Hollow body between a screwdriver bit and the nozzle that holds an M2 screw by vacuum, 0.8 bar below the room's pressure.

- Datum: seat of the nozzle z = 0, up positive, all on the bit's axis.
- Nozzle: a spigot of 6.46, 3 long, enters from below. A nut, M10 × 1, draws its flange against the seat.
- Bracket: 12 mm bore from z = 26 to 34, with an M4 set screw from the side.
- Seal: loose ring, 7.8 outside, 4.1 inside, on the top face at z = 40. Its cap has an M10 × 1 thread.
- Bit: 4 mm shank, turns at 1,000 rpm and moves up to 22 mm endways in the body; must not touch.
- Two air elbows at z = 21, opposite each other: M5 stud 3 long, hexagon 8 across flats.
- Load: up to 20 N upward when the nozzle lands.
- Quantity: 300 a year.

All the fits share one axis, so the body is turned. Free-cutting brass C360 gives clean fine threads and smooth sealing faces without plating.

The outside is 15 mm. At z = 26 it steps down to a 12 mm spigot, and this shoulder bears against the bracket's underside. The landing force goes through it, and the set screw only holds the body in place. The spigot ends 0.5 above the bracket, so the cap seats on the body and leaves the seal ring free to float.

Inside, a 6.5 mm chamber takes the nozzle's spigot and leaves at least 1.25 mm for air round the bit. Above the ports the bore narrows to 5, 0.5 clear of the shank all round, and leaves the ring a flat face to lie on.

Two flats, 13 apart and 10 high, seat the elbows. Each port then has 3.25 mm of wall for the 3 mm stud. Below, the thread's relief keeps 1 mm of wall.

The model, in build123d:

```python
"""Vacuum body. The bit runs clear through it; the seal lies on its top face, and two M5 ports open into the chamber.
The nozzle's seat, z = 0 in the brief, lies at z = -55 here."""

import math
from build123d import *

UP = (0, 0, 1)
RIGHT = (1, 0, 0)
BACK = (0, 1, 0)
SIDES = (-1, 1)
CUT = Mode.SUBTRACT


def seats(way, points):
    """Places on the face of a tapped piece; their z points out of it, toward the screw's head."""
    return [Location(Plane(p, z_dir=way)) for p in points]


FOOT_Z, BODY_D, BODY_SPIGOT_D, BODY_Z, PORT_Z, PORT_FLAT = (-29, -21), 15, 12, (-55, -49, -15), -34, 6.5
CAP_Z = (-20.5, -11)
BIT_WAY_D = 5
CHAMBER_D = 6.5
NOZZLE_THREAD = 10


def outline(points):
    """A closed wire through corners (u, v), or (u, v, radius) where the corner is rounded."""
    corners = []
    for before, here, after in zip([points[-1], *points[:-1]], points, [*points[1:], points[0]]):
        p = Vector(*here[:2])
        if len(here) < 3 or not here[2]:
            corners.append([p])
            continue
        a, b = (Vector(*before[:2]) - p).normalized(), (Vector(*after[:2]) - p).normalized()
        half = math.acos(a.dot(b)) / 2
        reach = here[2] / math.tan(half)
        corners.append([p + a * reach, p + (a + b).normalized() * (here[2] / math.sin(half) - here[2]), p + b * reach])
    edges = []
    for corner, following in zip(corners, corners[1:] + corners[:1]):
        if len(corner) == 3:
            edges.append(Edge.make_three_point_arc(*corner))
        if (following[0] - corner[-1]).length > 1e-6:
            edges.append(Edge.make_line(corner[-1], following[0]))
    return Wire(edges)


def rect(u0, u1, v0, v1, r=0):
    return [(u0, v0, r), (u1, v0, r), (u1, v1, r), (u0, v1, r)]


def prism(axis, start, end, points, *voids, at=Location(), mode=Mode.ADD):
    """Sketches an outline with its voids and extrudes it along X (sketched in y, z), Y (in x, z) or Z (in x, y)."""
    plane, way = {"X": (Plane.YZ, Vector(RIGHT)), "Y": (Plane.XZ, Vector(BACK)), "Z": (Plane.XY, Vector(UP))}[axis]
    sketch = Face(outline(points), [outline(void) for void in voids]).moved(at * Pos(way * start) * plane.location)
    extrude(sketch, amount=end - start, dir=(at * Pos(way)).position - at.position, mode=mode)


def slab(x0, x1, y0, y1, z0, z1, r=0, **how):
    prism("Z", z0, z1, rect(x0, x1, y0, y1, r), **how)


def spun(profile, places=(Location(),), mode=Mode.ADD):
    """Revolves a profile (radius, z) about the z axis of each place."""
    body = Solid.revolve(Face(outline(profile)).moved(Plane.XZ.location), 360, Axis.Z)
    add([body.moved(place) for place in places], mode=mode)


def rod(d, z0, z1, places=(Location(),), mode=Mode.ADD):
    spun(rect(0, d / 2, z0, z1), places, mode)


def drilled(places, d, z0, z1):
    rod(d, z0, z1, places, CUT)


def body_profile():
    low, shoulder, top = BODY_Z
    thread, r, spigot = NOZZLE_THREAD / 2, BODY_D / 2, BODY_SPIGOT_D / 2 - 0.01
    return [(thread - 0.7, low), (thread, low + 0.7), (thread, shoulder - 1.5), (thread - 0.7, shoulder - 1.5), (thread - 0.7, shoulder), (r - 0.4, shoulder), (r, shoulder + 0.4),
            (r, FOOT_Z[0]), (spigot, FOOT_Z[0]), (spigot, CAP_Z[0] - 0.4), (spigot - 0.4, CAP_Z[0]),
            (thread - 0.7, CAP_Z[0]), (thread - 0.7, CAP_Z[0] + 1.5), (thread, CAP_Z[0] + 1.5), (thread, top - 0.7), (thread - 0.7, top)]


way, roof = BIT_WAY_D / 2, FOOT_Z[0] - 1
with BuildPart() as part:
    spun([(CHAMBER_D / 2, BODY_Z[0]), *body_profile(), (way, BODY_Z[2]), (way, roof + 0.45), (CHAMBER_D / 2, roof)])
    for side in SIDES:
        slab(side * PORT_FLAT, side * BODY_D, -BODY_D, BODY_D, PORT_Z - 5, FOOT_Z[0], mode=CUT)
    drilled(seats(RIGHT, [(0, 0, PORT_Z)]), 5, -PORT_FLAT, PORT_FLAT)

result = part.part
```
